- This housing supports a feed screw at both ends and takes its thrust.
- Datum: the screw's axis is x, with y = z = 0.
- Gear case below, face at z = −9.35: M3 threads at x = −9.5, 2 mm dowels at x = −4.5, all at y = ±17.75.
- Thrust bearing: 14 mm outside, 7 mm wide, x = −6.5 to 0.5, put in from behind. Its retainer has M2.5 screws at y = ±10.2.
- Far bearing: 9 mm outside, 4 mm wide, near x = 62; it must float along x.
- Pinion: 20.8 mm across, behind the thrust bearing.
- Nut yoke: 25 mm wide, reaching z = 2 from below. It travels between x = 3.5 and 58.5 and needs a rubber stop 1 mm thick at each end, 0.5 mm beyond.
- Cover: 44.4 mm wide inside, top at z = 13.85. M2.5 side screws at x = 4.5, 13 and 54.5, z = −2 and 6.5. Those at 4.5 and 13 also hold the side plates, which reach down to the gear case, and those at 54.5 the end cap.
- Thrust 140 N both ways, also against the stops. Indoor dust.
- Seven a year.

Two bearing seats more than 60 mm apart have to share one axis, so both are bored in a single milled skeleton of 6061-T6, 78 × 44.2 × 23.2 mm.

The thrust bearing's seat is 6.8 mm deep for a 7 mm ring. The ring stands 0.2 mm proud, so the retainer clamps it against a shoulder of 11.5 mm bore. A ring of normal class may be 0.12 mm narrower: it still stands 0.08 mm proud, where a seat 6.9 mm deep would leave it 0.02 mm below the face, unclamped. Hold the depth to ±0.05 mm, and at least 0.03 mm remains. The far seat is 0.01 mm loose and lets the screw grow.

At the outer stop the yoke pushes the far wall away from the thrust bearing, and the sides carry the 140 N. Between the side screws they are thinned to 1.5 mm ribs, 11.85 mm high: 140 / (2 × 1.5 × 11.85) = 4 MPa. The yoke meets its stop from z = −6.5 to 2, on average 10.2 mm below the ribs' middle, which adds 140 × 10.2 / 70 = 20 in bending. Where screws go in they are 3.5 mm thick.

The underside is open along the yoke's way, and the top too, so screw and nut can be seen once the cover is off. Ledges 5.5 mm thick take the M3 bolts.

The model, in build123d:

```python
"""Rear screw housing."""

from collections import namedtuple
from build123d import *

STROKE = 45
OVERTRAVEL = 0.5  # from each working limit to its rubber buffer
PITCH_OF = {2: 0.4, 2.5: 0.45, 3: 0.5, 4: 0.7, 8: 2}
CLEAR = {2: 2.2, 2.5: 2.7, 3: 3.4}
CUTTER_R = 3.2  # inside corners of milled pockets
Area = namedtuple("Area", "x0 x1 y0 y1 r", defaults=[CUTTER_R])
Holes = namedtuple("Holes", "spots along d depth kind head", defaults=["clear", None])  # kind: clear, reamed, seat (reamed, blind), tapped or blind (tapped); head: (diameter, depth), depth 0 for a countersink
UP = (0, 0, 1)
DOWN = (0, 0, -1)
AHEAD = (1, 0, 0)
BACK = (-1, 0, 0)
BOTH = (-1, 1)


def from_both_sides(spots, half, d, depth, kind):
    """The same holes, at (x, z), into the faces at y = -half and y = half."""
    return [Holes([(x, s * half, z) for x, z in spots], (0, -s, 0), d, depth, kind) for s in BOTH]


def drilled_depth(holes):
    return holes.depth + 4 * PITCH_OF[holes.d] if holes.kind == "blind" else holes.depth


EDGE = 0.3  # lead-in chamfers
THRUST_D = 14
THRUST_W = 7
THRUST_AT = -6.5
THRUST_END = THRUST_AT + THRUST_W
THRUST_PROUD = 0.2  # of its seat, held to 0.05, so that the retainer clamps even an outer ring that is 0.12 narrow
THRUST_LIP = 11.5  # bore of the shoulder behind the outer ring, and of the retainer
RETAINER_SPAN = 20.4
BEARING_D = 9
BEARING_W = 4
FAR_LOOSE = 0.01
NUT_L = 10
BUFFER = Area(-6.5, 6.5, -12.5, 12.5, 1)
BUFFER_T = 1
NEAR_WALL = THRUST_END + 1.5
NUT_AT = NEAR_WALL + BUFFER_T + OVERTRAVEL + NUT_L / 2
FAR_WALL = 2 * NUT_AT - NEAR_WALL + STROKE
COVER_T = 0.8
BOX_HALF = 23
BOX_START = -16
BOX_END = FAR_WALL + BEARING_W
BOX_WALL = 3.5
BOX_SKIN = 1.5
REAR_SCREW = 38.85
REAR_INNER = 29.5
REAR_OUTER = 53.5
Housing = namedtuple("Housing", "foot skirt rim top rows")  # foot, skirt: the milled housing's lower faces; rim, top: its folded cover; rows: the screws in its sides
REAR_BOX = Housing(REAR_INNER - REAR_SCREW, -5, REAR_INNER - REAR_SCREW, REAR_OUTER - REAR_SCREW, (-2, 6.5))
TIE_SPOTS = (4.5, 13)  # where the side plates are screwed on
CAP_SPOT = 54.5
HOUSING_START, HOUSING_HALF, HOUSING_ROUND = -14, BOX_HALF - COVER_T - 0.1, 1
BEYOND = HOUSING_HALF + 7  # where a pocket that is open to the side ends
ROOM_HALF = HOUSING_HALF - BOX_WALL
FOOT_T = 5.5
DECK_END = 16.5
RIB_END, RIB_FROM = 51, 2  # between the screws the sides are low, thin ribs
WALL_BACK = THRUST_AT + THRUST_PROUD
BOLT_SPOTS, DOWEL_SPOTS = ([(x, s * 17.75) for s in BOTH] for x in (-9.5, -4.5))
DOWEL_IN = 3.5
DOWEL_SLIP = 2.05
PINION_HALF = 14.25


def across(x0, x1):
    return Area(x0, x1, -BEYOND, BEYOND, 5.5)


def beside(x0, x1, inner, outer):
    """The same pocket on either side."""
    return [Area(x0, x1, *sorted((s * inner, s * outer))) for s in BOTH]


def screw_windows(box, start):
    """Pockets from the closed side, with their floors: the ledges for the bolts, and the room between the ribs."""
    return [*[(area, box.foot + FOOT_T) for area in beside(BOX_START - 5, NEAR_WALL - BOX_WALL, PINION_HALF, BEYOND)],
            (Area(start, FAR_WALL, -ROOM_HALF, ROOM_HALF), box.skirt - 0.5), (Area(DECK_END, RIB_END, BOX_SKIN - HOUSING_HALF, HOUSING_HALF - BOX_SKIN), RIB_FROM - 0.5)]


def screw_reliefs(box):
    """Pockets from the open side, with their floors: the way of the yoke and its plate."""
    return [(across(NEAR_WALL, FAR_WALL), box.skirt), (across(RIB_END, BOX_END + 7), BUFFER.x0), (across(DECK_END, RIB_END), RIB_FROM)]


REAR_WINDOWS = screw_windows(REAR_BOX, NEAR_WALL)
REAR_POCKETS = screw_reliefs(REAR_BOX)
PINION_POCKET = Area(-PINION_HALF, PINION_HALF, -BEYOND, BEYOND, 5.5)  # in y and z, from the back: the fixed bearing is pushed straight in
THRUST_SEAT = Holes([(WALL_BACK, 0, 0)], AHEAD, THRUST_D, THRUST_END - WALL_BACK, "seat", (THRUST_D + 2 * EDGE, 0))
THRUST_WAY = Holes([(WALL_BACK, 0, 0)], AHEAD, THRUST_LIP, NEAR_WALL - WALL_BACK)
FAR_SEAT = Holes([(BOX_END, 0, 0)], BACK, BEARING_D + FAR_LOOSE, BEARING_W, "reamed", (BEARING_D + 2 * EDGE, 0))
RETAINER_TAPS = Holes([(WALL_BACK, s * RETAINER_SPAN / 2, 0) for s in BOTH], AHEAD, 2.5, 4.7, "blind")


def bolt_holes(box):
    return Holes([(x, y, box.foot + FOOT_T) for x, y in BOLT_SPOTS], DOWN, CLEAR[3], FOOT_T)


def dowel_holes(box):
    return Holes([(x, y, box.foot) for x, y in DOWEL_SPOTS], UP, DOWEL_SLIP, DOWEL_IN, "seat")


def wall_holes(box, half=HOUSING_HALF, d=2.5, depth=BOX_WALL + 0.5, kind="tapped"):
    return from_both_sides([(x, z) for x in (*TIE_SPOTS, CAP_SPOT) for z in box.rows], half, d, depth, kind)


def areas(*shapes):
    """A sketch of rounded rectangles."""
    with BuildSketch() as sketch:
        for a in shapes:
            with Locations(((a.x0 + a.x1) / 2, (a.y0 + a.y1) / 2)):
                RectangleRounded(a.x1 - a.x0, a.y1 - a.y0, a.r) if a.r else Rectangle(a.x1 - a.x0, a.y1 - a.y0)
    return sketch.sketch


def drill(*patterns):
    """Cuts hole patterns into the part that is being built."""
    cut = dict(align=(Align.CENTER, Align.CENTER, Align.MAX), mode=Mode.SUBTRACT)
    for holes in patterns:
        with Locations(*[Plane(spot, z_dir=-Vector(holes.along)) for spot in holes.spots]):
            Cylinder(holes.d / 2, holes.depth, **cut)
            if holes.kind == "blind":
                Cylinder((holes.d - PITCH_OF[holes.d]) / 2, drilled_depth(holes), **cut)
            if holes.head and holes.head[1]:
                Cylinder(holes.head[0] / 2, holes.head[1], **cut)
            elif holes.head:
                Cone(holes.d / 2, holes.head[0] / 2, (holes.head[0] - holes.d) / 2, **cut)


box = REAR_BOX
end = BOX_END
windows = REAR_WINDOWS
pockets = REAR_POCKETS
holes = [bolt_holes(REAR_BOX)]
bearings = True

deck = box.top - COVER_T
with BuildPart() as part:
    extrude(Plane.XY.offset(box.foot) * areas(Area(HOUSING_START, end, -HOUSING_HALF, HOUSING_HALF, 0)), deck - box.foot)
    fillet(part.edges().filter_by(Axis.X).group_by(Axis.Z)[-1], HOUSING_ROUND)
    for area, floor in windows:
        extrude(Plane.XY.offset(floor) * areas(area), deck - floor, mode=Mode.SUBTRACT)
    for area, floor in pockets:
        extrude(Plane.XY.offset(box.foot) * areas(area), floor - box.foot, mode=Mode.SUBTRACT)
    if bearings:
        extrude(Plane.YZ.offset(HOUSING_START) * areas(PINION_POCKET), WALL_BACK - HOUSING_START, mode=Mode.SUBTRACT)
        drill(THRUST_WAY, THRUST_SEAT, FAR_SEAT, RETAINER_TAPS)
    drill(*holes, dowel_holes(box), *wall_holes(box))

result = part.part
```
